An open towel module, 200 mm wide, hangs to the right of a drawer cabinet. This part is the wall between them on the module's side. Measure forward from the wall and up from the lower edge.

- Top and bottom boards: 16 thick, 450 deep, outer faces 437 apart; 8 mm dowels stand 11 mm out of them at 76 and 364 forward, at mid-thickness.
- Back panel: 4 thick, centred 22 forward, reaching 6 mm into this wall from 10 to 389 up; from there to its top at 427 its corner is cut away for the hanger's hook.
- Edge bands: 1 mm ABS, glued to this wall's front and lower edges.
- Shelf supports: 5 mm pegs, 10 long, at 66 and 426 forward, 188.5 up.
- Cabinet side: 5 mm connector holes at 108 and 364 forward, each at 108 and 332 up.
- Hanger: six 6.3 mm Euro screws, 12 mm in, at 37 and 69 forward, 343, 375 and 407 up; up to 800 N down and 800 N outward.
- A wall rail runs past, 313 to 403 up; its screw heads stand 12.2 mm off the wall.
- 3,000 a year, in a steamy room.

Nearly everything here meets one face; only the wall rail and the connectors have to pass right through. I use 16 mm moisture-resistant MDF, melamine-faced, 450 × 437 mm, routed and drilled from the inside. The bands cover only its front and lower edges, and steam swells plain MDF at a bare edge. The moisture-resistant grade swells less, but it still swells, so the notch, rear and top edges are sealed with lacquer before assembly. The dowel holes stay free of lacquer, so that the glue can grip.

The rail gets an open notch 14 mm deep, so its 12.2 mm screw heads clear by 1.8 mm. The notch runs from 293 to 423 mm up, 20 mm beyond the rail each way, which leaves room to level the module. Its corners have the router's 6 mm radius.

A groove 4.5 mm wide and 6.5 mm deep holds the 4 mm back with 0.5 mm of play in thickness and in depth. It leaves 9.5 mm of board and stops short of the panel's ends, so it does not show from below.

The connector holes go right through at 5 mm; the shelf pegs get blind holes 11 mm deep. Hanger holes are 5 mm wide and 13 mm deep. At 800 N each way, the six screws carry about 190 N each on average.

The part in FreeCAD (millimetres):

```python
"""Module left side."""

import FreeCAD as App
import Part
from FreeCAD import Vector

board = 16  # moisture-resistant MDF; notch, rear and top edges are lacquered
groove_depth = 6.5
groove_play = 0.5
height = 437
module_d = 450
shelf_z = 191
support_d = 5
support_ys = (-66, -426)
support_z = shelf_z - support_d / 2
hanger_screw = (6.3, 30)
dowel_d = 8
dowel_in_face = 11
pin_hole = 5
dowel_ys = (-76, -364)
joint_zs = (board / 2, height - board / 2)
module_dowels = [(y, z) for z in joint_zs for y in dowel_ys]
connector_d, connectors = 5, [(y, z) for y in (-108, -364) for z in (108, 332)]
back_t = 4
back_y = -22
hanger_w = 18
hanger_zs = (-72, 18)
hook_z = height - board - hanger_zs[1]  # the top board lies on the hanger
hanger_screws = [(y, z) for y in (-37, -69) for z in (4, -28, -60)]
wall_rail_h = 90
rail_notch_d, rail_notch_h, router_r = 14, wall_rail_h + 40, 6


def holes(points, diameter, depth):
    return [
        Part.makeCylinder(diameter / 2, depth, Vector(0, y, z), Vector(-1, 0, 0))
        for y, z in points
    ]


# The wall rail passes through a notch in an inner side
rail_notch = Part.makeBox(
    board,
    2 * rail_notch_d,
    rail_notch_h,
    Vector(-board, -rail_notch_d, hook_z - wall_rail_h / 2 - rail_notch_h / 2),
)
rail_notch = rail_notch.makeFillet(
    router_r,
    [e for e in rail_notch.Edges if abs(e.tangentAt(e.FirstParameter).x) > 0.99],
)

groove_r = (back_t + groove_play) / 2
groove_l = height - 2 * (board - groove_depth) + back_t + groove_play
z0 = height / 2 - groove_l / 2 + groove_r
z1 = height / 2 + groove_l / 2 - groove_r
y0, y1 = back_y - groove_r, back_y + groove_r
groove_wire = Part.Wire([
    Part.Arc(Vector(0, y0, z0), Vector(0, back_y, z0 - groove_r), Vector(0, y1, z0)).toShape(),
    Part.LineSegment(Vector(0, y1, z0), Vector(0, y1, z1)).toShape(),
    Part.Arc(Vector(0, y1, z1), Vector(0, back_y, z1 + groove_r), Vector(0, y0, z1)).toShape(),
    Part.LineSegment(Vector(0, y0, z1), Vector(0, y0, z0)).toShape(),
])
groove = Part.Face(groove_wire).extrude(Vector(-groove_depth, 0, 0))

panel = Part.makeBox(board, module_d, height, Vector(-board, -module_d, 0))
panel = panel.cut(
    holes(module_dowels, dowel_d, dowel_in_face + 1)
    + holes(
        [(y, hook_z + z) for y, z in hanger_screws],
        pin_hole,
        hanger_screw[1] - hanger_w + 1,
    )
    + [rail_notch]
    + holes(connectors, connector_d, board)
    + holes([(y, support_z) for y in support_ys], support_d, 11)
    + [groove]
)

result = panel
Part.show(result)
```
